Upper body of a palm-sized toy quadcopter, closing down on its X-shaped circuit board. Datum: middle of the motor square, board's top face; nose toward -y.

- Motors at (±23, ±23): 7 mm cans, tops at z = 3.8, to be kept from rising. Hubs of 3.8 mm turn above z = 5.3; 42 mm propellers stay above z = 9.5.
- Four 1.4 mm screws come from below, 19.8 mm out on the diagonals, 4.2 mm past the board.
- Outside each motor a springy loop rises at 6.25 mm radius; its bar spans z = 1.35 to 2.8.
- Guards plug in by two facing pegs, 1.9 wide, 2 high, 1 mm outboard of each motor axis.
- Half the nose lens: flange 4.8 x 1 mm, front at y = -18.7, axis at z = 0.
- Tail: switch lever at x = -3.6, charging socket 4.25 x 3.5 mm at x = 5.
- Should catch the eye; every gram counts; 1.5 m drops; walls at least 0.9 mm; no slides; 200,000 yearly.

Weight and drops both matter, so the shell is moulded ABS with a 0.95 mm wall, just above what the presses fill, and painted red to catch the eye.

The crown is a shallow dome, 9.8 mm high in the middle. Where the propellers begin, 11.5 mm out, it has fallen to 9.0 mm and stays clear of them. Each pod has a 4.9 mm hole for the hub and, under it, a lip 0.2 mm above the can.

Screw bosses of 3.2 mm have 1.12 mm pilot holes, 0.8 of the thread. Outside each pod a crescent catch springs the loop 0.3 mm. A 30° slope leads it on and a 45° slope lets it off again.

The guard sockets are 2.0 mm wide for the 1.9 mm pegs. Four ribs inside the pod form their cheeks and also centre the motor. Sockets, tail openings and half the lens seat are all open at the rim, so the core forms them without slides.

CAD program (FreeCAD, mm):

```python
"""Top shell. Heights count from the craft's feet: the board's top face, z = 0 in the brief, is at z = 15.2 here."""

import math
import FreeCAD as App
import Part
from FreeCAD import Vector

PITCH = 46  # side of the motor square
ARM = PITCH / math.sqrt(2)
WALL, SHELL_WALL = 0.9, 0.95  # the thinnest that ABS fills, upright and leaning
SEAM = 15.2  # top of the flight board, rim of the top shell
WAIST, WAIST_R = 15, 20  # half width between two arms, radius of the hollow there
ARM_END = 31.2  # the arms run into the pods up to here
CROWN, CROWN_R, CROWN_EDGE, LEAN = 25, 81, 1.6, 7
NOSE_Y, NOSE_W, NOSE_TOP, NOSE_ARCH, NOSE_LEAN = 18, 20, 21.7, 28, 6  # the tail has the same shape
POD_R, POD_TOP, POD_LEAN, POD_EDGE, POD_BLEND = 6.2, 21.7, 3, 0.8, 1
DISH_R, DISH_Z, HUB_HOLE_D = 4.8, 20.6, 4.9
DIMPLE_AT, DIMPLE_D, DIMPLE_DEPTH = (-10, 12.5), 3.4, 0.3
EYE_D, EYE_FACE_D, EYE_OUT = 9.4, 8.2, 1.6  # boss round the nose lens
LENS_D = 3.4
LENS_FLANGE_D = 4.8
LENS_GROOVE_W = 1.15
LENS_Y = -NOSE_Y - 0.7  # front of the lens's flange
CATCH_ARC, CATCH_R, CATCH_H, CATCH_PLAY = 76, 4.8, 1.35, 0.15  # a crescent, curved more tightly than the pod; CATCH_H reaches to the loop's bar
CATCH_BITE, CATCH_LEAD_IN, CATCH_RELEASE = 0.3, 30, 45  # how far it springs the bar's middle; slopes below and above
LOOP_GAP = 0.05
CATCH_CREST = SEAM + 0.7
CAGE_FLOOR = 2.5
SCREW_D = 1.4
SCREW_R = 19.8
BOSS_D = 3.2
MOTOR_D = 7
MOTOR_L = 16
MOTOR_CAP_L = 0.5
MOTOR_PLAY = 0.2
MOTOR_TOP = CAGE_FLOOR + MOTOR_CAP_L + MOTOR_L
MOTOR_HOLE_D = MOTOR_D + MOTOR_PLAY  # in the board, and between the ribs of a pod
GUARD_T = 2
GUARD_LEG_W = 1.9
GUARD_PEG_X = 1
GUARD_PLAY = 0.1
CHEEK_T = 1
TAIL_SWITCH_AT, TAIL_SWITCH, TAIL_LEVER, TAIL_TRAVEL = (-3.6, 15.1), (6.7, 2.7, 1.4), (1.3, 2.5, 1), 1.5
TAIL_SOCKET_AT = (5, 13.2)
TAIL_SOCKET = (4.25, 5.5, 3.5)

ORIGIN, X_DIR, Z_DIR = Vector(0, 0, 0), Vector(1, 0, 0), Vector(0, 0, 1)


def tan(degrees):
    return math.tan(math.radians(degrees))


def on_arms(shape, radius):
    """Four copies on the diagonals, each with its x pointing outward."""
    moved = shape.translated(Vector(radius, 0, 0))
    return [moved.rotated(ORIGIN, Z_DIR, 45 + 90 * i) for i in range(4)]


def outline(points, corners=(), radius=0):
    """A flat face through these points, with the numbered corners rounded."""
    edges, ends = [], []
    for i, p in enumerate(points):
        if i in corners:
            a = (points[i - 1] - p).normalize()
            b = (points[(i + 1) % len(points)] - p).normalize()
            half = a.getAngle(b) / 2
            start = p + a * (radius / math.tan(half))
            end = p + b * (radius / math.tan(half))
            middle = p + (a + b).normalize() * (radius / math.sin(half) - radius)
            edges.append(Part.Arc(start, middle, end).toShape())
            ends.append((start, end))
        else:
            ends.append((p, p))
    for i in range(len(ends)):
        edges.append(Part.LineSegment(ends[i - 1][1], ends[i][0]).toShape())
    return Part.Face(Part.Wire(Part.sortEdges(edges)[0]))


def turned(points, arc=360, corners=(), radius=0):
    """An (r, z) outline turned about z, evenly to both sides of +x."""
    face = outline([Vector(r, 0, z) for r, z in points], corners, radius)
    ring = face.revolve(ORIGIN, Z_DIR, arc)
    return ring.rotated(ORIGIN, Z_DIR, -arc / 2) if arc < 360 else ring


def tapered_box(length, width, height, taper):
    """A block standing on z = 0, its four sides leaning inward."""
    wires = []
    for z in (0, height):
        x, y = length / 2 - z * tan(taper), width / 2 - z * tan(taper)
        wires.append(Part.makePolygon([Vector(-x, -y, z), Vector(x, -y, z), Vector(x, y, z), Vector(-x, y, z), Vector(-x, -y, z)]))
    return Part.makeLoft(wires, True, True)


def standing_box(length, width, height, x, y, z):
    """A box centred on x and y, with its floor at z."""
    return Part.makeBox(length, width, height, Vector(x - length / 2, y - width / 2, z))


def waist_edges(part, face):
    """The edges in which the four hollows between the arms meet this face."""
    cones = [e for f in part.Faces if isinstance(f.Surface, Part.Cone) for e in f.Edges]
    return [e for e in face.Edges if any(e.isSame(c) for c in cones)]


def blend_edges(body):
    """The edges in which the arms meet the pods."""
    edges = []
    for e in body.Edges:
        c = e.CenterOfMass
        x, y = abs(c.x), abs(c.y)
        near_pod = math.hypot(x - PITCH / 2, y - PITCH / 2) < POD_R
        inward = (x + y) / math.sqrt(2) < ARM - 2
        if near_pod and inward and c.z > SEAM + 1:
            edges.append(e)
    return edges


def canopy(inset=0.0):
    """The top shell's outside; with an inset, the room under it."""
    foot = SEAM - (1 if inset else 0)

    # arms
    r, centre_z = CROWN_R - inset, CROWN - CROWN_R
    top = Vector(0, 0, centre_z + r)
    middle = Vector(ARM_END / 2, 0, centre_z + math.sqrt(r**2 - (ARM_END / 2)**2))
    rim = Vector(ARM_END, 0, centre_z + math.sqrt(r**2 - ARM_END**2))
    corner, heart = Vector(ARM_END, 0, foot), Vector(0, 0, foot)
    side = Part.Wire([
        Part.LineSegment(heart, corner).toShape(),
        Part.LineSegment(corner, rim).toShape(),
        Part.Arc(rim, middle, top).toShape(),
        Part.LineSegment(top, heart).toShape(),
    ])
    arms = Part.Face(side).revolve(ORIGIN, Z_DIR, 360)
    hollow = Part.makeCone(WAIST_R + inset - 2 * tan(LEAN), WAIST_R + inset + 12 * tan(LEAN), 14, Vector(WAIST + WAIST_R, 0, SEAM - 2))
    arms = arms.cut([hollow.rotated(ORIGIN, Z_DIR, 90 * i) for i in range(4)])
    crown = [f for f in arms.Faces if isinstance(f.Surface, Part.Sphere)][0]
    arms = arms.makeFillet(CROWN_EDGE - inset, waist_edges(arms, crown))

    # nose
    spread = 2 * (SEAM - foot) * tan(NOSE_LEAN) - 2 * inset
    nose = tapered_box(NOSE_W + spread, 2 * NOSE_Y + spread, 10, NOSE_LEAN).translated(Vector(0, 0, foot))
    arch = Part.makeCylinder(NOSE_ARCH - inset, 3 * NOSE_Y, Vector(0, 0, -1.5 * NOSE_Y))
    arch = arch.rotated(ORIGIN, X_DIR, 90).translated(Vector(0, 0, NOSE_TOP - NOSE_ARCH))
    nose = nose.common(arch)
    if not inset:
        nose = nose.makeFillet(0.7, [e for e in nose.Edges if e.CenterOfMass.z > foot + 1])

    # pod
    top = POD_TOP - 1.15 * inset
    pod = turned([(0, foot), (POD_R - inset + (SEAM - foot) * tan(POD_LEAN), foot), (POD_R - inset - (top - SEAM) * tan(POD_LEAN), top),
                  (DISH_R - inset / 3, top), (HUB_HOLE_D / 2 - 0.3, DISH_Z - 1.15 * inset), (0, DISH_Z - 1.15 * inset)],
                 corners=() if inset else (2, 3), radius=POD_EDGE)

    body = arms.fuse(nose).removeSplitter()
    body = body.fuse(on_arms(pod, ARM)).removeSplitter()
    if not inset:
        # the arms blend into the pods
        body = body.makeFillet(POD_BLEND, blend_edges(body))
    return body


def eye():
    """Upper half of the boss round the nose lens."""
    face = -NOSE_Y - EYE_OUT
    points = [(0, face), (EYE_FACE_D / 2, face), (EYE_FACE_D / 2 + 0.1, face + 0.8), (EYE_D / 2, face + 1), (EYE_D / 2, WALL - NOSE_Y),
              (0, WALL - NOSE_Y)]
    side = outline([Vector(x, y, SEAM) for x, y in points], corners=(1,), radius=0.4)
    return side.revolve(Vector(0, 0, SEAM), Vector(0, -1, 0), 180)


def lens_seat():
    """Bore for the lens, with a groove that traps its flange."""
    bore, groove = LENS_D / 2 + 0.1, LENS_FLANGE_D / 2 + 0.1
    front, back = LENS_Y, LENS_Y + LENS_GROOVE_W
    points = [(0, front - 2), (bore, front - 2), (bore, front), (groove, front), (groove, back), (0, back)]
    side = outline([Vector(x, y, SEAM) for x, y in points])
    return side.revolve(Vector(0, 0, SEAM), Vector(0, 1, 0), 360)


def guard_notches():
    """The two sockets of a pod for its guard's pegs; the board is their floor."""
    return Part.makeCompound([
        standing_box(GUARD_LEG_W + GUARD_PLAY, 4, 1 + GUARD_T + GUARD_PLAY / 2, GUARD_PEG_X, side * (POD_R - 1), SEAM - 1)
        for side in (-1, 1)
    ])


def pod_ribs():
    # Four ribs inside a pod are the cheeks of the guard's sockets, and centre the motor's top
    bore, lip = MOTOR_HOLE_D / 2, MOTOR_TOP + MOTOR_PLAY
    rib = tapered_box(CHEEK_T, 2 * POD_R, POD_TOP - SEAM, -0.55)
    spacing = GUARD_LEG_W + GUARD_PLAY + CHEEK_T
    ribs = Part.makeCompound([rib.translated(Vector(GUARD_PEG_X + side * spacing / 2, 0, SEAM)) for side in (-1, 1)])
    return ribs.common(turned([(bore + 0.35, SEAM), (POD_R - 0.45, SEAM), (POD_R - 0.75, POD_TOP - 0.6), (DISH_R - 0.2, POD_TOP - 0.6),
                               (bore - 0.6, DISH_Z - 0.2), (bore - 0.6, lip), (bore, lip), (bore + 0.04, SEAM + 0.5)]))


def catch():
    """The crescent that a loop hooks over: a lead-in below, and above it a slope that lets go to a pull of the fingers; +x is outward."""
    ledge, foot = SEAM + CATCH_H - CATCH_PLAY, CATCH_R - (CATCH_CREST - SEAM) * tan(CATCH_LEAD_IN)
    crescent = turned([(CATCH_R - 0.9, SEAM), (foot, SEAM), (CATCH_R, CATCH_CREST), (CATCH_R, ledge - CATCH_BITE / tan(CATCH_RELEASE)),
                       (CATCH_R - 0.9, ledge + (0.9 - CATCH_BITE) / tan(CATCH_RELEASE))], CATCH_ARC)
    return crescent.translated(Vector(POD_R + LOOP_GAP + 0.02 + CATCH_BITE - CATCH_R, 0, 0))


def tail_openings():
    # Notches for the switch's lever and the charging socket
    return [
        standing_box(TAIL_LEVER[0] + TAIL_TRAVEL + 1, 4, TAIL_SWITCH[2] + 0.4, TAIL_SWITCH_AT[0], NOSE_Y, SEAM),
        standing_box(TAIL_SOCKET[0] + 0.5, 4, TAIL_SOCKET[2] + 0.2, TAIL_SOCKET_AT[0], NOSE_Y, SEAM),
    ]


def make_top_shell():
    lip = MOTOR_TOP + MOTOR_PLAY
    shell = canopy().cut(canopy(SHELL_WALL))
    shell = shell.fuse(eye()).removeSplitter()
    # a pad backs the lens's groove
    back = LENS_Y + LENS_GROOVE_W + SHELL_WALL
    half = LENS_FLANGE_D / 2 + SHELL_WALL
    points = [(back - 0.7, SEAM), (back, SEAM), (back + 0.1, SEAM + EYE_D / 2), (back - 0.3, SEAM + EYE_D / 2)]
    pad = outline([Vector(-half, y, z) for y, z in points]).extrude(Vector(2 * half, 0, 0))
    shell = shell.fuse(pad).removeSplitter()
    shell = shell.cut(lens_seat())

    shell = shell.fuse(on_arms(pod_ribs(), ARM)).removeSplitter()
    shell = shell.cut(on_arms(guard_notches(), ARM))
    # a lip under the dish keeps the motor down
    motor_stop = turned([(0, lip), (HUB_HOLE_D / 2 + WALL, lip), (HUB_HOLE_D / 2 + WALL + 0.1, DISH_Z - 0.1), (0, DISH_Z - 0.1)])
    shell = shell.fuse(on_arms(motor_stop, ARM)).removeSplitter()
    shell = shell.cut(on_arms(Part.makeCylinder(HUB_HOLE_D / 2, 2 * CROWN), ARM))
    shell = shell.fuse(on_arms(catch(), ARM)).removeSplitter()

    # screw bosses
    roof = CROWN - CROWN_R + math.sqrt(CROWN_R**2 - SCREW_R**2)
    boss = turned([(0.4 * SCREW_D, SEAM + 0.3), (SCREW_D / 2, SEAM), (BOSS_D / 2, SEAM), (BOSS_D / 2 + 0.12, roof - 0.6), (0, roof - 0.6),
                   (0, roof - 1.3), (0.4 * SCREW_D - 0.06, roof - 1.3)])
    shell = shell.fuse(on_arms(boss, SCREW_R)).removeSplitter()
    shell = shell.cut(tail_openings())

    x, y = DIMPLE_AT
    normal = Vector(x, y, math.sqrt(CROWN_R**2 - x * x - y * y)).normalize()
    ball = DIMPLE_D**2 / (8 * DIMPLE_DEPTH) + DIMPLE_DEPTH / 2
    centre = Vector(0, 0, CROWN - CROWN_R) + normal * (CROWN_R + ball - DIMPLE_DEPTH)
    # a pad keeps the wall under the dimple
    pad = turned([(0, 0), (DIMPLE_D / 2 + 0.8, 0), (DIMPLE_D / 2 + 0.8, 0.5), (DIMPLE_D / 2 - 0.5, SHELL_WALL), (0, SHELL_WALL)])
    place = App.Placement(centre - normal * ball, App.Rotation(Z_DIR, normal * -1))
    shell = shell.fuse(pad.transformed(place.toMatrix())).removeSplitter()
    shell = shell.cut(Part.makeSphere(ball).rotated(ORIGIN, X_DIR, 90).translated(centre))
    return shell.removeSplitter()


result = make_top_shell()
Part.show(result)
```
